A hardened gear pin, 1.97 mm across, is pressed upright into a glass-filled nylon plate that is only 1.2 mm thick at that spot, and this part anchors its foot. Measured up from the plate's underside, where a motor and a housing lie flat against it, a steel pinion turns on the pin with its end face at 1.4 mm; that face is 3.25 mm across, and a brass wheel round it starts at the same height and should rub as little as possible. The pin's foot pushes sideways with about 130 N at stall, and 50,000 servos a year need one each.

Pressed straight into the plate, the pin would load the nylon with 130 / (1.97 x 1.2) = 55 MPa. A brass body 6 mm across brings that down to about 24 MPa over the 0.9 mm that bears fully. The plate's hole for it is 5.95 mm, a 0.05 mm press, with a 0.1 mm chamfer at the underside; that and the taper on the body take 0.3 mm off the 1.2 mm.

A plain body can work loose as the nylon creeps, so this one has a fine straight knurl, 6 mm over its crests: 38 vee grooves, 0.1 mm deep, for the nylon to creep into. They lie 0.5 mm apart and leave crests 0.3 mm wide. Until the nylon fills the grooves, the crests alone bear, with 24 x 0.5 / 0.3 = 40 MPa, which is still under the bare pin's 55 MPa.

The body is 1.2 mm high and flush below, since the motor and housing lie there. Its upper edge is tapered over 0.2 mm to start the press from underneath.

A small hub rises to 1.375 mm and narrows to 3.2 mm, so the gear runs on a small ring close to the pin, with 0.025 mm of float. The rest of the wheel stays 0.2 mm above the body.

The bore is 1.95 mm, a 0.02 mm press on the pin, with a lead-in at the top, where the pin enters. The bush is turned and knurled from free-cutting bar, then reamed, because the press fit depends on the bore.

The model, in CadQuery:

```python
"""Deck bush. Pressed flush from below, where the motor and the housing back it; the gear pin is pressed into it."""

from math import radians, tan
import cadquery as cq

SLEEVE_Z1 = 15.7
LEAD_IN = 0.3
RECESS_DEPTH = 0.7
MOUTH_ANGLE = 30  # of the lead-ins to machined bores and recesses
DECK_Z0 = SLEEVE_Z1 - RECESS_DEPTH
NEST_Z = 16.2
PIN_D = 1.97
PIN_PRESS = 0.02
FIRST_Z = 16.4
FLOAT = 0.025
BUSH_D = 6
BUSH_HUB_D = 3.2
KNURL_GROOVES = 38  # straight, 0.5 apart; BUSH_D is measured over the crests
KNURL_DEPTH = 0.1
DECK_BUSH_H = FIRST_Z - FLOAT - DECK_Z0
RELIEF = 0.2


def slope(angle):
    return tan(radians(angle))


def mouth(d, depth=LEAD_IN):
    """The diameter at which the lead-in to a machined bore begins."""
    return d + 2 * depth * slope(MOUTH_ANGLE)


def turned(profile):
    """The solid that an outline of (diameter, z) points sweeps about the z axis."""
    return (
        cq.Workplane("XZ")
        .polyline([(d / 2, z) for d, z in profile])
        .close()
        .revolve(360, (0, 0, 0), (0, 1, 0))
    )


def bore_profile(d, length, lead=LEAD_IN):
    """A bore with a lead-in at each end, from its top down to z = 0."""
    return [(mouth(d, lead), length), (d, length - lead), (d, lead), (mouth(d, lead), 0)]


def deck_bush_profile():
    """From its underside, at z = 0, to the hub that the first pinion runs on."""
    body = NEST_Z - DECK_Z0
    return [(BUSH_D, 0), (BUSH_D, body - RELIEF), (mouth(BUSH_D, -RELIEF), body), (BUSH_HUB_D + 1, body), (BUSH_HUB_D, DECK_BUSH_H)]


bore = PIN_D - PIN_PRESS
bush = turned([(bore, 0), *deck_bush_profile(), *bore_profile(bore, DECK_BUSH_H, RELIEF)[:2]])

# 90 degree vee grooves of the knurl, which hold the body in the nylon and run out in its taper
groove = (
    cq.Workplane("XY")
    .polyline([
        (BUSH_D / 2 - KNURL_DEPTH, 0),
        (BUSH_D / 2 + KNURL_DEPTH, -2 * KNURL_DEPTH),
        (BUSH_D / 2 + KNURL_DEPTH, 2 * KNURL_DEPTH),
    ])
    .close()
    .extrude(DECK_BUSH_H)
    .val()
)
grooves = (
    cq.Workplane("XY")
    .polarArray(0, 0, 360, KNURL_GROOVES)
    .eachpoint(lambda loc: groove.moved(loc))
)

result = bush.cut(grooves)
```
